- Ten spring cartridges return an air actuator. In each, this part carries the springs' inner end and keeps them captive when the actuator is opened. Lengths are from the piston's pocket floor, on which it stands.
- Pocket: 32.5 mm across.
- Springs: two nested coils. The outer is 32 mm across, of 3 mm wire; the inner leaves a 20.4 mm hole. Together they push with 358 N at rest and 515 N at full stroke.
- Tie screw: M5, fixed in an anchor at the far end. Its head, 9.5 mm across and 2.75 mm high, points to the piston, with its underside at 39.5 mm at rest. The anchor's near end is at 84.5 mm.
- On each stroke, screw and anchor come 34.6 mm nearer to the piston. Neither may strike anything.
- With the end cap loosened, the head must catch this part after 5 mm.
- 50,000 strokes, 0 to 50 °C, oil mist.
- Yearly need: 30,000.

Seat, guide and catch fit into one top-hat shape, and 30,000 a year pays for a mould. PA6 with 30% glass is stiff enough for the springs and stands oil.

The flange is 31 mm across and 2 mm thick. Both coils press on it, and the pocket floor backs it up.

The tube starts at 19.8 mm across and leaves 0.3 mm inside the inner coil, so it guides that coil against buckling. Inside and outside both taper by 1°, so the wall stays at 2 mm and the part leaves the mould.

The closed end is 3 mm thick, with a 5.5 mm hole for the screw. Its inner face lies at 44.5 mm, 5 mm past the screw head, and that sets the catch. The springs then pull with about 335 N, which shears the end with 335 / (π × 9.5 × 3) = 3.7 MPa. The flange is worse off, as the pocket floor no longer backs it once the springs are caught. Even if the outer coil, 4.6 mm out from the tube, gave the whole force, the flange's root would bend with 6 × 335 × 4.6 / (π × 19.8 × 2²) = 37 MPa. Damp PA6 with 30% glass breaks at about 100 MPa at room temperature, so it holds.

At full stroke the head runs down inside the tube and stops 2 mm short of the piston. The tube's end, at 47.5 mm, stays 2.4 mm clear of the anchor.

CAD program (FreeCAD, mm):

```python
"""Spring sleeve. It slides on the tie screw, whose head catches it 5 further out: the cap screws still hold when the springs are caught."""

import math

import FreeCAD as App
import Part
from FreeCAD import Vector

RETAINER_D, SLEEVE_FLANGE, SLEEVE_D, SLEEVE_L, SLEEVE_WALL, SLEEVE_FLOOR = 31, 2, 19.8, 47.5, 2, 3
TIE_D = 5


def rod(d, z0, z1, draft=0):
    """Feature: round boss from z0 to z1, narrowing by the draft."""
    h = z1 - z0
    if draft:
        return Part.makeCone(d / 2, d / 2 - h * math.tan(math.radians(draft)), h, Vector(0, 0, z0))
    return Part.makeCylinder(d / 2, h, Vector(0, 0, z0))


body = rod(RETAINER_D, 0, SLEEVE_FLANGE)
body = body.fuse(rod(SLEEVE_D, SLEEVE_FLANGE, SLEEVE_L, draft=1)).removeSplitter()
root = [e for e in body.Edges
        if isinstance(e.Curve, Part.Circle)
        and abs(e.CenterOfMass.z - SLEEVE_FLANGE) < 1e-4
        and abs(e.Curve.Radius - SLEEVE_D / 2) < 1e-4]
body = body.makeFillet(0.3, root)
body = body.cut(rod(SLEEVE_D - 2 * SLEEVE_WALL, 0, SLEEVE_L - SLEEVE_FLOOR, draft=1))
body = body.cut(rod(TIE_D + 0.5, 0, SLEEVE_L))

result = body.removeSplitter()
Part.show(result)
```
